This is the fixed three-phase coil of a two-pole motor that gives 0.056 Nm at 60,000 rpm from 36 V rms between lines, with 6.5 A for 30 s or 4 A continuously; the magnets' field in it is about 0.31 T. Measured from the front face of the 40 mm long toothless core, it is bonded into a liner of 19.15 mm bore that runs from 2 mm ahead to 41 mm behind, and it is pushed in from the rear. An 11.2 mm rotor turns inside, a locknut turns 13.5 mm ahead of the core, a bearing seat stands 50.5 mm behind it, the housing's bore behind the core is 25 mm, and about 28 L/min of cooling air must get past.

With no teeth to hold the wire, the coil must be a stiff body of its own. Stranded enamelled copper is wound on a mandrel as six belts, two a phase, and set in resin.

The 12 mm bore leaves 0.4 mm round the rotor. The belts stand 1 mm apart, and the six gaps add 21 mm² for the air.

The front end has to pass through the liner, so its turns keep to 19.1 mm and spread over 11 mm of length. The rear end needn't, so it flares to 23 mm and takes only 7 mm. Both end rings have about the same section, 39 mm².

Each phase has 23 turns of seven 0.315 mm strands. That is 0.55 mm² of copper, or 11.9 A/mm² at 6.5 A, which is acceptable only as a short peak. Back EMF is an estimated 19 V a phase, 33 V between lines, so 36 V should drive it.

CAD program (OpenSCAD, mm):

```openscad
// Winding. It stands on its front end, with the rear up: z = 0 lies 12 mm ahead of the core's front face.

$fn = 96;

BODY_D = 30;
CORE_L = 40;
WINDING_BORE = 12;
WINDING_D = 19.1;
FRONT_TURNS_L = 11;
REAR_TURNS_D = 23;
REAR_TURNS_L = 7;
PHASES = 3;  // two belts a phase; the air passes between them
BELT_GAP = 1;
BELT_L = CORE_L + 2;
WINDING_L = FRONT_TURNS_L + BELT_L + REAR_TURNS_L;

module annulus(outside, bore) {
    difference() {
        circle(d = outside);
        circle(d = bore);
    }
}

module ring(outside, bore, z, width) {
    translate([0, 0, z])
        linear_extrude(width)
            annulus(outside, bore);
}

module belts() {
    translate([0, 0, FRONT_TURNS_L])
        linear_extrude(BELT_L)
            difference() {
                annulus(WINDING_D, WINDING_BORE);
                for (i = [0 : PHASES - 1])
                    rotate(i * 360 / PHASES)
                        square([BODY_D, BELT_GAP], center = true);
            }
}

module winding() {
    union() {
        belts();
        ring(WINDING_D, WINDING_BORE, 0, FRONT_TURNS_L);
        ring(REAR_TURNS_D, WINDING_BORE, WINDING_L - REAR_TURNS_L, REAR_TURNS_L);
    }
}

winding();
```
